- Left and rear cover of a benchtop laboratory instrument; 150 a year. It sees splashes outside and mains wiring inside.
- Datum: bench under the table's axis, x right, y rear, z up, mm.
- Floor rims to cover, z 8 to 28: outer faces x -180.6 and y 215.6. M3 threads at z 20: y -150/20/190 on the left, x -150/10/170 at the rear.
- Deck above, underside z 119.8. Its rails have M3 threads at z 102: y -150/-20/110 and x -140/-10/120.
- Front panel, its face at y -204, laps the left side from outside back to y -182, with M3 screws at y -190, z 26 and 98.
- Side wall ends the rear at x 204.8.
- IEC C14 inlet at x -130, z 75: body 27 x 31.6, M3 screws 40 apart.
- Service hatch centred at x 24, z 61: a hand must reach plugs over 170 mm of width. M3 screws at ±93, ±24.
- Mains wiring needs, welded on inside: an M4 earth stud on the rear at x -90, z 84, and three M3 standoffs, 10 high, for cable clips on the left at y -85/25/135, z 80.
- Load: plugs pushed in by hand.

Two walls at right angles make one L with a single bend, so there is no seam at the visible corner. I use 1.2 mm DC01, laser-cut, folded and powder coated.

The shell laps outside the floor's rims and runs from z 8 to the deck's underside, 111.8 mm high. Screws into the rims hold it at the bottom. Screws into the deck's rails tie it at the top, so neither long edge is free.

The hatch opening is 172 x 62 mm. It leaves a band of 22 mm below and about 28 mm above, enough to keep the rear wall in one piece and to carry both rows of screws. The inlet has its own 27.5 x 32 window, 54 mm clear of that opening.

Where inlet, hatch and front panel screw on, the sheet takes pressed-in M3 nuts, because 1.2 mm is too thin for a thread.

The model shows the sheet alone, without its earth stud and clip standoffs. Both must be welded on before the coat, with the stud's flange and thread masked. Without that stud a loose mains core could make the shell live, as screws through paint are no sure earth.

The model, in build123d:

```python
"""Base shell."""

import math
from build123d import *

UP, DOWN, LEFT, RIGHT, FORE, AFT = (0, 0, 1), (0, 0, -1), (-1, 0, 0), (1, 0, 0), (0, -1, 0), (0, 1, 0)
HANGING = (Align.CENTER, Align.CENTER, Align.MAX)
CUT = Mode.SUBTRACT
SKIN, FRAME = 1.2, 2  # covers and frames; every bend has one thickness inside
CLEAR = {3: 3.4, 4: 4.5, 6: 6.6}
CLINCH = {3: (4.2, 6.3, 1.5), 4: (5.4, 7.9, 2)}  # shank, body, height
BOARD_T = 1.6
FOOT_H, FOOT_SEAT = 8, 2.2
FLOOR = FOOT_H + FRAME
DECK_R = 206
REAR = 218
DECK_Z = 121
BASE_L = -183
FRONT = -204
PANEL_R = -27
WALL_X = DECK_R - SKIN
BULKHEAD_Y = -132
PLINTH_R = 322
PLINTH_Z = 105
TOWER_L = DECK_R + 0.2
TOWER_R = PLINTH_R - SKIN
TOWER_Z = 278
RAIL_HOLES = (-130, 0, 130)
RAIL_SCREW_Z = 102
WING_START, WING_END, WING_R, WING_TURN = (127, 183), (TOWER_L, 112), 170, 31
HATCH_AT = (24, 61)
HATCH_OPENING = (172, 62)
HATCH_HOLES = (186, 48)
STANDOFF_H = 10
TOWER_LAMP_Z = 258
LAMP_BOARD_HOLES = 68
LAMP_DEPTH = 9.7
CUP_CIRCLE = 161.5
BRIDGE_X = (-125, 55)
BELT_PITCH = 2
DISC_Z = 43.8
FLAG_R = 39
FORK_HOLES, FORK_EAR, INDEX_FORK_Y = 19, 3, -58.5
AXIS, REACH, PARK = (246, 58), 120, -86
SWING_TEETH = (16, 80)
SWING_BELT = 140
SWING_MOTOR_Z = 50
PIVOT_SCREW_R = 21.5
PLATE_T, BOTTOM_Z, TOP_Z = 8, 47, 262  # swing frame
SCREW_Y = 50
LIFT_FORK_Y = -24
SWING_FLAG = -45
FRAME_X = (217, 287)
FRAME_Y = (2, 144)
SADDLE_H, SADDLE_GRIP = 7.5, 4.3
SIDE_CLAMP_HOLES = 21
SIDE_CLAMP_AT = (30, 270)
COUPLING_AT = (190, 64)
PUMP_H = 36
PUMP_Z = 57
PUMP_X = (18, 158)
PUMP_TURN = (30, 195)
PUMP_HOLES = 70
STIRRER_Z = (100, 84)
INLET_AT = (-130, 75)
TOWER_SOCKET_AT = (260, 196)
TOWER_SOCKET_HOLES = 40
TOWER_SOCKET_FLANGE = 2
MAIN_BOARD_AT = (30, 137)
TRAY_HOLES = (192, 100)


def polar(r, angle, centre=(0, 0)):
    return centre[0] + r * math.cos(math.radians(angle)), centre[1] + r * math.sin(math.radians(angle))


def facing(way, *points):
    """Places whose z points along way."""
    return [Plane(origin=p, z_dir=way).location for p in points]


def seat(origin, x, z):
    return Plane(origin=origin, x_dir=x, z_dir=z).location


def on(place, places):
    return [place * p for p in places]


def grid(size, z=0):
    return [(x * size[0] / 2, y * size[1] / 2, z) for x in (-1, 1) for y in (-1, 1)]


def ring(r, count, z=0, start=0):
    return [(*polar(r, start + k * 360 / count), z) for k in range(count)]


def behind(places, grip):
    """Where the nuts of these screws sit."""
    return [p * Location((0, 0, -grip), (180, 0, 0)) for p in places]


def pitch_radius(teeth):
    return teeth * BELT_PITCH / (2 * math.pi)


def centres(teeth, belt):
    """Distance of two pulleys under a taut belt."""
    (r1, r2), c = map(pitch_radius, teeth), belt * BELT_PITCH / 3
    for _ in range(20):
        a = math.asin((r2 - r1) / c)
        c = (belt * BELT_PITCH - math.pi * (r1 + r2) - 2 * a * (r2 - r1)) / (2 * math.cos(a))
    return c


BATH_AT = polar(REACH, PARK, AXIS)
AXIS_R, AXIS_ANGLE = math.hypot(*AXIS), math.degrees(math.atan2(AXIS[1], AXIS[0]))
WORK_ANGLE = AXIS_ANGLE - math.degrees(math.acos((AXIS_R ** 2 + CUP_CIRCLE ** 2 - REACH ** 2) / (2 * AXIS_R * CUP_CIRCLE)))
WORK_AT = polar(CUP_CIRCLE, WORK_ANGLE)  # the titration place
WORK_SWING = math.degrees(math.atan2(WORK_AT[1] - AXIS[1], WORK_AT[0] - AXIS[0])) - PARK
WING_CHORD = math.degrees(math.atan2(WING_END[1] - WING_START[1], WING_END[0] - WING_START[0]))
WING_CORNER = polar(math.dist(WING_START, WING_END) / 2 / math.cos(math.radians(WING_TURN / 2)), WING_CHORD + WING_TURN / 2, WING_START)
WING_MIDDLE = polar(WING_R / math.cos(math.radians(WING_TURN / 2)) - WING_R, WING_CHORD - 90, WING_CORNER)
SWING = Pos(*AXIS)
BOTTOM_PLATE = SWING * Pos(Z=BOTTOM_Z)
TOP_PLATE = SWING * Pos(Z=TOP_Z)
SWING_MOTOR = seat((AXIS[0] - centres(SWING_TEETH, SWING_BELT), AXIS[1], SWING_MOTOR_Z), RIGHT, DOWN)
FORKS = [Pos(0, FLAG_R, FLOOR) * Rot(Z=90),
         *[Pos(*polar(FLAG_R, a, AXIS), FLOOR) * Rot(Z=a) for a in (SWING_FLAG, SWING_FLAG + WORK_SWING)],
         seat((0, INDEX_FORK_Y, DISC_Z + SKIN / 2), UP, AFT),
         BOTTOM_PLATE * Pos(0, LIFT_FORK_Y, PLATE_T), TOP_PLATE * seat((0, LIFT_FORK_Y, 0), LEFT, DOWN)]
STIRRERS = [Pos(*WORK_AT, STIRRER_Z[0]), Pos(*BATH_AT, STIRRER_Z[1]) * Rot(Z=180)]
STIRRER_REACH = (WALL_X - SKIN - WORK_AT[0], BATH_AT[0] - WALL_X)
PUMPS = [seat((x, BULKHEAD_Y, PUMP_Z), RIGHT, FORE) * Rot(Z=turn) for x, turn in zip(PUMP_X, PUMP_TURN)]
TOWER_POSTS = [Pos(sum(FRAME_X) / 2, FRAME_Y[0], FLOOR), Pos(sum(FRAME_X) / 2, FRAME_Y[1], FLOOR) * Rot(Z=180)]
LAMP_ROW = seat((*WING_MIDDLE, TOWER_LAMP_Z), (*polar(1, WING_CHORD), 0), (*polar(1, WING_CHORD - 90), 0))
LAMP_BOARD_PLACE = LAMP_ROW * Pos(Z=-LAMP_DEPTH - BOARD_T)
TRAY_PLACE = Pos(*MAIN_BOARD_AT, FOOT_H - FRAME)
CLIPS = [BOTTOM_PLATE * seat((-22, SCREW_Y, PLATE_T / 2), FORE, LEFT), *[seat((FRAME_X[0], FRAME_Y[1] + 10.5, z), DOWN, LEFT) for z in (100, 240)],
         TOP_PLATE * seat((-22, 8, PLATE_T / 2), DOWN, LEFT)]
MAINS_CLIPS = [*[seat((x, -136, FLOOR), FORE, UP) for x in (-80, -135)], *[seat((BASE_L + 2 * SKIN + STANDOFF_H, y, 80), DOWN, RIGHT) for y in (-85, 25, 135)]]
RAILS = [seat((BASE_L + 2 * SKIN, -20, DECK_Z - SKIN), FORE, UP), seat((-10, REAR - 2 * SKIN, DECK_Z - SKIN), LEFT, UP)]
INLET = seat((INLET_AT[0], REAR - SKIN, INLET_AT[1]), LEFT, AFT)
HATCH_PLACE = seat((HATCH_AT[0], REAR - SKIN, HATCH_AT[1]), LEFT, AFT)
TOWER_SOCKET = Pos(*TOWER_SOCKET_AT, PLINTH_Z)
FEET = [(-160, -170), (194, -160), (285, -80), (290, 190), (150, 195), (-160, 195)]
FOOT_SCREWS = facing(DOWN, *[(*p, FOOT_H - FOOT_SEAT) for p in FEET])
RIM_SCREWS = facing(LEFT, *[(BASE_L + SKIN, y, 20) for y in (-150, 20, 190)]) + facing(AFT, *[(x, REAR - SKIN, 20) for x in (-150, 10, 170)])
PLINTH_REAR_SCREWS = facing(AFT, (260, REAR - SKIN, 20))
WALL_SCREWS = facing(DOWN, *[(194, y, FOOT_H) for y in (-95, 5, 115, 195)])
PLINTH_SCREWS = facing(DOWN, (240, -101, FOOT_H), (311, -60, FOOT_H), (311, 180, FOOT_H))
INDEX_SCREWS = facing(DOWN, *[(x, INDEX_FORK_Y - 15, FOOT_H) for x in (-6, 6)])
BULKHEAD_SCREWS = facing(DOWN, *[(x, BULKHEAD_Y + 15, FOOT_H) for x in (0, 88, 170)])
BRIDGE_SCREWS = facing(DOWN, *[(x, y, FOOT_H) for x in (BRIDGE_X[0] - 15, BRIDGE_X[1] + 15) for y in (-28, 28)])
SADDLE_SCREWS = on(Pos(SWING_MOTOR.position.X, AXIS[1], FOOT_H), facing(DOWN, *grid((28, 86))))
POST_FOOT_HOLES = facing(DOWN, (-18, -13, -FRAME), (18, -13, -FRAME))
POST_TOP_HOLES = facing(FORE, (-18, -FRAME, 252), (18, -FRAME, 252))
POST_FOOT_SCREWS = [post * p for post in TOWER_POSTS for p in POST_FOOT_HOLES]
POST_TOP_SCREWS = [post * p for post in TOWER_POSTS for p in POST_TOP_HOLES]
PIVOT_SCREWS = on(SWING, facing(DOWN, *ring(PIVOT_SCREW_R, 3, FOOT_H - 3, 90)))
TRAY_SCREWS = on(TRAY_PLACE, facing(DOWN, *grid(TRAY_HOLES)))
CLIP_SCREWS, MAINS_CLIP_SCREWS = ([clip * Pos(Z=2) for clip in clips] for clips in (CLIPS, MAINS_CLIPS))
FORK_SCREWS = [fork * Pos(x * FORK_HOLES / 2, 0, FORK_EAR) for fork in FORKS for x in (-1, 1)]
TIE_SCREWS = facing(RIGHT, (WALL_X, BULKHEAD_Y + 13, 60))
PANEL_LEFT_SCREWS = facing(LEFT, (BASE_L, -190, 26), (BASE_L, -190, 98))
PANEL_RIGHT_SCREWS = facing(RIGHT, (PANEL_R, -188, 34), (PANEL_R, -188, 98))
DECK_SCREWS = facing(RIGHT, (DECK_R, -172, 112.5), (DECK_R, -60, 112.5))
RAIL_SCREWS = [rail * p for rail in RAILS for p in facing(FORE, *[(x, -SKIN, RAIL_SCREW_Z - DECK_Z + SKIN) for x in RAIL_HOLES])]
HATCH_SCREWS = [HATCH_PLACE * Pos(p) for p in grid(HATCH_HOLES, SKIN)]
TOWER_SOCKET_SCREWS = [TOWER_SOCKET * Pos(x * TOWER_SOCKET_HOLES / 2, 0, TOWER_SOCKET_FLANGE) for x in (-1, 1)]
LID_SCREWS = facing(LEFT, (WALL_X - SKIN, -92, 95.5), (WALL_X - SKIN, -54, 95.5))
BACK_SCREWS = facing(AFT, *[(x, REAR + SKIN, z) for x in (WING_START[0] + 10, TOWER_R - 10) for z in (140, 255)])
SKIRT_SCREWS = facing(AFT, (235, REAR + SKIN, 92), (295, REAR + SKIN, 92))
TOP_SCREWS = facing(UP, *[(x, y, TOWER_Z + SKIN) for x in (223, 274) for y in (19, 97)])
SIDE_CLAMP_PLACE = seat((TOWER_R + SADDLE_H, *SIDE_CLAMP_AT), AFT, RIGHT)
SIDE_CLAMP_SCREWS = [SIDE_CLAMP_PLACE * Pos(x * SIDE_CLAMP_HOLES / 2, 0, SADDLE_GRIP) for x in (-1, 1)]
COUPLING_SCREWS = facing(RIGHT, (TOWER_R + 4, *COUPLING_AT))
INLET_SCREWS = [INLET * Pos(x, 0, 3) for x in (-20, 20)]
LAMP_BOARD_SCREWS = on(LAMP_BOARD_PLACE, facing(DOWN, (-LAMP_BOARD_HOLES / 2, 0, 0), (LAMP_BOARD_HOLES / 2, 0, 0)))
STIRRER_WALL_SCREWS = [s * p for s, reach in zip(STIRRERS, STIRRER_REACH) for p in facing(RIGHT, (reach + SKIN, -9, -21), (reach + SKIN, 9, -21))]
PUMP_SCREWS = [pump * Pos(0, y * PUMP_HOLES / 2, PUMP_H - 2) for pump in PUMPS for y in (-1, 1)]
NUTS = {
    "Chassis nut": ("Chassis-1", 3, behind(FOOT_SCREWS, FOOT_SEAT + FRAME) + behind(RIM_SCREWS + PLINTH_REAR_SCREWS, SKIN + FRAME) + behind(FORK_SCREWS[:6], FORK_EAR + FRAME)
                    + behind(TRAY_SCREWS, 2 * FRAME) + behind(PIVOT_SCREWS, 3 + FRAME) + behind(MAINS_CLIP_SCREWS[:2], 2 + FRAME)),
    "Shell nut": ("Base shell-1", 3, behind(PANEL_LEFT_SCREWS, 2 * SKIN) + behind(INLET_SCREWS, 3 + SKIN) + behind(HATCH_SCREWS, 2 * SKIN)),
    "Side wall nut": ("Side wall-1", 3, behind(WALL_SCREWS, FRAME + SKIN) + behind(DECK_SCREWS, 2 * SKIN)),
    "Left rail nut": ("Deck rail-1", 3, behind(RAIL_SCREWS[:3], 2 * SKIN)),
    "Rear rail nut": ("Deck rail-2", 3, behind(RAIL_SCREWS[3:], 2 * SKIN)),
    "Bulkhead nut": ("Bulkhead-1", 3, behind(TIE_SCREWS + PANEL_RIGHT_SCREWS, SKIN + FRAME) + behind(PUMP_SCREWS, PUMP_H - 2 + FRAME)),
    "Bulkhead foot nut": ("Bulkhead-1", 4, behind(BULKHEAD_SCREWS, 2 * FRAME)),
    "Plinth nut": ("Plinth wall-1", 3, behind(PLINTH_SCREWS, FRAME + SKIN) + behind(SKIRT_SCREWS, 3 * SKIN) + behind(COUPLING_SCREWS, 4 + SKIN)),
    "Lid nut": ("Plinth lid-1", 3, behind(LID_SCREWS, 2 * SKIN) + behind(TOWER_SOCKET_SCREWS, TOWER_SOCKET_FLANGE + SKIN)),
    "Bridge nut": ("Bridge-1", 4, behind(BRIDGE_SCREWS, 2 * FRAME)),
    "Saddle nut": ("Motor saddle-1", 4, behind(SADDLE_SCREWS, 2 * FRAME)),
    "Index bracket nut": ("Index bracket-1", 3, behind(INDEX_SCREWS, 2 * FRAME) + behind(FORK_SCREWS[6:8], FORK_EAR + FRAME)),
    "Front post nut": ("Tower post-1", 4, behind(POST_FOOT_SCREWS[:2], 2 * FRAME)),
    "Rear post nut": ("Tower post-2", 4, behind(POST_FOOT_SCREWS[2:], 2 * FRAME)),
    "Clip nut": ("Tower post-2", 3, behind(CLIP_SCREWS[1:3], 2 + FRAME)),
    "Head plate nut": ("Head plate-1", 3, behind(TOP_SCREWS, 2 * SKIN + FRAME)),
    "Head flange nut": ("Head plate-1", 4, behind(POST_TOP_SCREWS, 2 * FRAME)),
    "Cup bracket nut": ("Cup stirrer bracket-1", 3, behind(STIRRER_WALL_SCREWS[:2], SKIN + FRAME)),
    "Bath bracket nut": ("Bath stirrer bracket-1", 3, behind(STIRRER_WALL_SCREWS[2:], SKIN + FRAME)),
    "Cover nut": ("Tower wing-1", 3, behind(BACK_SCREWS[:2], 2 * SKIN)),
    "Tower nut": ("Tower shell-1", 3, behind(BACK_SCREWS[2:], 2 * SKIN) + behind(SIDE_CLAMP_SCREWS, SADDLE_GRIP + SADDLE_H + SKIN)),
    "Lamp bracket nut": ("Lamp bracket-1", 3, behind(LAMP_BOARD_SCREWS, BOARD_T + SKIN)),
}


def holes(places, d, depth=8):
    with Locations(*[p * Pos(Z=0.01) for p in places]):
        Cylinder(d / 2, depth + 0.01, align=HANGING, mode=CUT)


def nut_holes(copy, own=Location()):
    for host, size, places in NUTS.values():
        if host == copy:
            holes(on(own.inverse(), places), CLINCH[size][0], FRAME + 0.1)


def cutouts(places, size, radius, depth=8):
    for place in places:
        with BuildSketch(Plane(place * Pos(Z=0.01))) as window:
            SlotOverall(*size) if 2 * radius >= size[1] else RectangleRounded(*size, radius)
        extrude(window.sketch, amount=-depth, mode=CUT)


def corner(sketch, at):
    return sketch.vertices().sort_by_distance((*at, 0))[0]


def fold(axis, start, end, points, t, rolls=None):
    """Folded sheet from start to end along axis. One face runs through points, and the metal lies to its left."""
    line = [Vector(*p) for p in points]
    left = [Vector(0, 0, 1).cross(b - a).normalized() for a, b in zip(line, line[1:])]
    far = [p + (a + b) * (t / (1 + a.dot(b))) for p, a, b in zip(line, left[:1] + left, left + left[-1:])]
    plane = {"X": Plane.YZ.offset(start), "Y": Plane.XZ.offset(-end), "Z": Plane.XY.offset(start)}[axis]
    with BuildSketch(plane) as section:
        Polygon(*[(p.X, p.Y) for p in line + far[::-1]], align=None)
        for k in range(1, len(line) - 1):
            inner, outer = (far[k], line[k]) if left[k - 1].cross(left[k]).Z > 0 else (line[k], far[k])
            radius = (rolls or {}).get(k, t)
            fillet(corner(section, (inner.X, inner.Y)), radius)
            fillet(corner(section, (outer.X, outer.Y)), radius + t)
    extrude(section.sketch, amount=end - start)


left, rear = BASE_L + SKIN, REAR - SKIN
with BuildPart() as part:
    fold("Z", FOOT_H, DECK_Z - SKIN, [(WALL_X, rear), (left, rear), (left, FRONT + 3.6)], SKIN)
    holes(RIM_SCREWS + RAIL_SCREWS, CLEAR[3])
    nut_holes("Base shell-1")
    cutouts([INLET], (27.5, 32), 2)  # IEC C14 inlet
    cutouts([HATCH_PLACE], HATCH_OPENING, 4)

result = part.part
```
